I need the mount for a small servo motor that drives a toothed belt in a robot's elbow. The belt is endless and has no idler, so the mount must let the motor move 2 mm either way along the belt to tension it, and then hold it.

Zero is the motor's axis in its middle position; "along" is the belt's direction. The motor has a 60 mm square face, a spigot 50 across and 3 high, and four 5.5 mm holes on a 70 mm circle at 45°; its screws come from the motor's side. The housing offers a flat ledge with four M5 threads at ±20 along and ±43 across. Its recess is 76 along by 100 across, with 8 mm corners, and the middle is open for the pulley.

The belt pulls with up to 106 N plus its pretension. The pulley can be set on the shaft to suit. The room is closed and dry. 500 a year.

The job is a flat plate between motor and ledge, so it is laser-cut from 5 mm S235 and zinc plated. Five millimetres gives the four M5 motor screws a full diameter of thread, tapped straight into the plate; no nuts are needed where no spanner reaches.

The motor's spigot centres in a 50.4 mm hole. Four slots, 9.5 by 5.5 mm, lie along the belt and give the 2 mm either way that the tensioning asks for. At ±43 mm their screws stand clear of the 60 mm motor, so a key reaches them from behind with the motor in place.

The plate is 70 by 98 mm. Over its whole travel it sweeps 74 of the recess's 76 mm. Across, it has 1 mm each side and never touches the recess: the slots, with 0.25 mm each side of their screws, keep it square within 0.7° while it slides. Its 8 mm corners match those of the recess.

The model, in FreeCAD:

```python
"""Motor plate 4."""

import math
import FreeCAD as App
import Part
from FreeCAD import Vector

MOTOR_4_SPIGOT = 50
MOTOR_4_CIRCLE = 70
MOTOR_4_SCREW = 5
PLATE_4_T = 5
PLATE_4_BOLTS = [(y, z) for y in (-20, 20) for z in (-43, 43)]


def panel(u0, u1, v0, v1, thickness, radius):
    """A plate between its limits, with rounded corners."""
    plate = Part.makeBox(u1 - u0, v1 - v0, thickness, Vector(u0, v0, 0))
    corners = [e for e in plate.Edges if e.BoundBox.ZLength > thickness / 2]
    return plate.makeFillet(radius, corners)


def slot(length, width, x, y, thickness):
    """A slot along x, with its overall length."""
    r = width / 2
    h = length / 2 - r
    a, b = Vector(x - h, y - r, 0), Vector(x + h, y - r, 0)
    c, d = Vector(x + h, y + r, 0), Vector(x - h, y + r, 0)
    wire = Part.Wire([
        Part.LineSegment(a, b).toShape(),
        Part.Arc(b, Vector(x + h + r, y, 0), c).toShape(),
        Part.LineSegment(c, d).toShape(),
        Part.Arc(d, Vector(x - h - r, y, 0), a).toShape(),
    ])
    return Part.Face(wire).extrude(Vector(0, 0, thickness))


def polar(radius, degrees):
    return radius * math.cos(math.radians(degrees)), radius * math.sin(math.radians(degrees))


def ring(circle, count, start=0):
    """The points of a bolt circle about the z axis."""
    return [Vector(*polar(circle / 2, start + 360 * k / count), 0) for k in range(count)]


def motor_plate_4_blank():
    plate = panel(-35, 35, -49, 49, PLATE_4_T, 8)
    cuts = [Part.makeCylinder((MOTOR_4_SPIGOT + 0.4) / 2, PLATE_4_T)]
    cuts += [slot(9.5, 5.5, x, y, PLATE_4_T) for x, y in PLATE_4_BOLTS]
    return plate.cut(cuts)


PLATE_4_CUTS = [Part.makeCylinder(MOTOR_4_SCREW / 2, PLATE_4_T, p) for p in ring(MOTOR_4_CIRCLE, 4, 45)]

result = motor_plate_4_blank().cut(PLATE_4_CUTS)
Part.show(result)
```
